- A screen is needed under the packing of a gas canister. It spreads gas that enters from the side below, and lets oil drain back.
- It lies against the lower end of a pipe with a 134.2 mm bore. The end face reaches out to 137.9 mm diameter.
- The surrounding cap has a 139.8 mm bore. The 13 mm gas inlet starts 2.5 mm below the pipe's end and must stay uncovered.
- Glass wool rests on the screen, with granules of 2.4 mm and larger above.
- The packing pushes down, away from the pipe, with 300 N spread over the area.
- Helium flows at 5 g/s, with traces of oil, at 10 to 50 °C.
- Quantity: 2,000 a year, without a dedicated tool.

The screen is a flat disc of 2 mm DC01, punched on a turret with standard tools. At 2 mm it stays 0.5 mm clear of the inlet bore.

Its 137.5 mm diameter overlaps the pipe's end by 1.65 mm all round and clears the cap by 1.15 mm. The load pulls it off the pipe, so the rim has to be tacked; four tacks would take 75 N each.

The holes are 2 mm, smaller than any granule and no smaller than the sheet's thickness, which a punch can bear. A 4.5 mm triangular pitch leaves 2.5 mm webs.

The 547 holes, centred within a 55 mm radius, give 1,700 mm², nearly 13 times the inlet's area. The plain margin outside them keeps the tacks away from the holes.

The part in CadQuery (millimetres):

```python
"""Perforated plate."""

from math import cos, hypot, radians
import cadquery as cq

PLATE_T = 2  # 55 MPa with the packing force spread over it
PLATE_D = 137.5  # lies against the pipe's faced end
PERF_D, PERF_PITCH, PERF_FIELD_R = 2, 4.5, 55  # the smallest granule is 2.4
PERFORATIONS = [
    (x, y) for row in range(-15, 16) for col in range(-15, 16)
    if hypot(x := (col + row % 2 / 2) * PERF_PITCH, y := row * PERF_PITCH * cos(radians(30))) < PERF_FIELD_R]


def perforated_disc(d):
    return (
        cq.Workplane("XY")
        .circle(d / 2)
        .pushPoints(PERFORATIONS)
        .circle(PERF_D / 2)
        .extrude(PLATE_T)
    )


result = perforated_disc(PLATE_D)
```
